This piece joins the cross sleeve of a deep-bore gage to its handle at right angles, and guides a locking pin between them. From the point where the two axes cross, it holds a sleeve of 6.23 mm seat diameter; along the handle axis it guides a 3.17 mm pin collar moving between 4.1 and 5.0 mm, seats the handle's end at 5 ±0.04 mm, and takes that handle's M4.5 x 0.35 thread from 6.0 to 9.7 mm and its plain 4.57 mm pilot from 9.7 to 12.5 mm. The handle is a tube of 4.6 mm outside and 2.4 mm inside; the head must pass a 12.7 mm bore, reach at most 6 mm beyond the sleeve's axis, and carry 70 N along the sleeve and side pulls on the handle, among coolant; 3,000 are made yearly.

Every surface but the cross hole is round about the handle axis, so I turn the head from free-cutting steel 11SMnPb30, then cross-drill and ream it. Satin chrome protects the outside; the socket is masked.

A 9.2 mm ball leaves up to 1.5 mm round the 6.2 mm sleeve hole, which gives 0.03 mm of press, and reaches only 4.6 mm past the axis. The 5.6 mm neck has a section modulus of 9.4 mm³ at its mouth, against 8.8 for the tube, so the neck's section isn't the smaller there. A 2 mm radius blends it into the ball.

The socket's first 3.5 mm are plain at 4.6 mm, so the tube's full wall takes the bending. The thread lies behind and stops about 0.5 mm above the floor, because a tap can't cut to the bottom. Below the floor, a 3.2 mm reamed hole guides the collar.

The model, in FreeCAD:

```python
"""Head."""

import FreeCAD as App
import Part
from FreeCAD import Vector

EDGE = 0.1
BALL_D, BLEND_R = 9.2, 2
NECK_D, NECK_END = 5.6, 12.5
NECK_THREAD, NECK_PITCH = 4.5, 0.35  # M4.5 x 0.35 to DIN 13
NECK_BORE = NECK_THREAD - NECK_PITCH
SOCKET_FLOOR = 5  # +-0.04 from the sleeve's axis; the handle's end seats on it
SOCKET_L = NECK_END - SOCKET_FLOOR
NECK_TAPPED = SOCKET_L - 1.5 * NECK_PITCH
MOUTH_L = 3.5  # the socket's unthreaded mouth, where the handle's full wall takes the bending
SLEEVE_D = 6.2
HANDLE_D = 4.6
COLLAR_D = 3.2


def bore(diameter, depth):
    """A hole's cylinder, down from the neck's end."""
    return Part.makeCylinder(diameter / 2, depth, Vector(0, 0, NECK_END - depth))


neck = Part.makeCylinder(NECK_D / 2, NECK_END)
sleeve = Part.makeCylinder(SLEEVE_D / 2, 2 * BALL_D, Vector(0, -BALL_D, 0), Vector(0, 1, 0))

head = Part.makeSphere(BALL_D / 2).fuse(neck)
ball_top = Vector(0, 0, BALL_D / 2)
root = min(head.Edges, key=lambda e: e.CenterOfMass.distanceToPoint(ball_top))
head = head.makeFillet(BLEND_R, [root])
head = head.cut(sleeve)  # the sleeve runs right through

head = head.cut(bore(NECK_BORE, SOCKET_L))
head = head.cut(bore(NECK_THREAD, NECK_TAPPED))
head = head.cut(bore(HANDLE_D, MOUTH_L))
head = head.cut(bore(COLLAR_D, NECK_END))  # guides the lock pin

end_face = max(head.Faces, key=lambda f: f.CenterOfMass.z)
head = head.makeChamfer(EDGE, end_face.Edges)

result = head
Part.show(result)
```
